Two small driven wheels pull and steer a light floor robot; each needs a tyre.
- Rim: acetal, 14 mm in diameter and 4 mm wide, with a ridge round its middle, 0.4 mm high, 0.5 mm wide at the top and 1 mm at its foot.
- The wheel's axis runs 9 mm above the floor.
- The axle leans up to 2° either way; contact must stay near the middle of the wheel.
- Load: up to 1.2 N, rising to 28 N when someone leans on the robot.
- It must grip clean and dusty tile, wood and laminate, and it slips for a moment at every wall. It must stay on the rim without adhesive.
- 400,000 a year.

Grip on smooth floors and repeated slipping call for natural rubber, pressed in a mould that parts round the tyre's crown.

The outside diameter follows from the axis height: 18 mm. The tread is round, with a radius of about 2 mm across the width, so when the axle leans by 2° the contact moves only slightly from the middle. A flat tread would ride on its edge.

Two things hold it on the rim. The bore is 13.6 mm, so the tyre is stretched 3% over the 14 mm rim. A groove 0.4 mm deep in the bore also takes the rim's ridge and stops the tyre walking sideways. The same groove is shallow enough for the rubber to be stripped off the mould's core.

At 3.8 mm the tyre is 0.1 mm narrower than the rim on each side, so its edges stay supported.

The part in CadQuery (millimetres):

```python
"""Tyre."""

import cadquery as cq

WHEEL_D = 18
WHEEL_W = 4
WHEEL_RIM_D, WHEEL_RIDGE, TYRE_STRETCH = 14, 0.4, 0.2

r, h = WHEEL_RIM_D / 2 - TYRE_STRETCH, WHEEL_W / 2
tyre = (
    cq.Workplane("XZ")
    .moveTo(r + 0.8, -h + 0.1)
    .lineTo(r, -h + 0.1)
    .lineTo(r, -0.55)
    .lineTo(r + WHEEL_RIDGE, -0.3)
    .lineTo(r + WHEEL_RIDGE, 0.3)
    .lineTo(r, 0.55)
    .lineTo(r, h - 0.1)
    .lineTo(r + 0.8, h - 0.1)
    .threePointArc((WHEEL_D / 2, 0), (r + 0.8, -h + 0.1))
    .close()
    .revolve(360, (0, 0, 0), (0, 1, 0))
)

result = tyre
```
